A weather cover slides sideways over a rover's steering spindle, which leaves an open slot in its roof. Something must close that slot behind the spindle. The datum is the spindle's axis and the plate under the cover.

- Cover roof: from z = 46 to 49. The slot is 50 mm wide, runs from the spindle along +x, and widens to 60 mm from x = 52 to the roof's end at 57.5.
- Spindle neck: 48 mm, turning relative to the cover.
- A turning knuckle passes overhead at z = 52, and the ball joint of its tie rod at z = 51.5. Parts below stay under z = 40.
- A second cover is fitted last; its wall starts at x = 58.5.
- It goes in and out by hand, without tools.
- Rain and mud from above; no load beyond a hand's push.

A piece that slides in along the slot needs no screws if its edges grip the roof. I print it in PETG, which makes the side grooves without tooling.

The web is 0.2 mm smaller than the slot on each side. Lips above and below overlap the roof by 4 mm, which sheds rain and stops the tongue lifting. The groove is 3.4 mm high for a 3 mm roof.

A 50 mm round bite leaves 1 mm round the neck. The tongue's tips reach forward to x = 6, which leaves at most 1.7 mm between the neck and the slot's edge. If they ended at x = 12, a wedge of the slot up to 3.7 mm wide would stay open to rain and mud on each side. At x = 6 the web is down to 0.5 mm wide, about one printed line, so the tips go no further. The web's wide head meets the shoulders at x = 52, so the tongue cannot be pushed onto the spindle. Its tail ends at 58.3, and the second cover then shuts it in with 0.2 mm to spare. The upper lip is only 1.2 mm thick and tops out at z = 50.4, which leaves 1.6 mm under the knuckle and 1.1 mm under the ball joint.

The part in CadQuery (millimetres):

```python
"""Cover tongue. Slides into the weather cover's slot, behind the spindle; the second cover shuts it in."""

import cadquery as cq

COVER_WALL = 3
COVER_H = 49
SEAM_U = 58
NECK_D = 48


def spindle_slot(out, low, high):
    """The weather cover's slot; its mouth is wider, to stop the tongue."""
    front, back = 6, SEAM_U + 0.3  # its tips reach forward beside the neck
    mouth = SEAM_U - 6 - out
    slot = cq.Workplane("XY", origin=(front, 0, low)).box(
        back - front, NECK_D + 2 + 2 * out, high - low, centered=(False, True, False)
    )
    stop = cq.Workplane("XY", origin=(mouth, 0, low)).box(
        back - mouth, NECK_D + 12 + 2 * out, high - low, centered=(False, True, False)
    )
    return slot.union(stop)


roof = COVER_H - COVER_WALL
neck = cq.Workplane("XY", origin=(0, 0, COVER_H + 2)).circle(NECK_D / 2 + 1).extrude(-COVER_H)

result = (
    spindle_slot(4, roof - 2.2, roof - 0.2)
    .union(spindle_slot(-0.2, roof - 0.2, COVER_H + 0.2))
    .union(spindle_slot(4, COVER_H + 0.2, COVER_H + 1.4))
    .cut(neck)
)
```
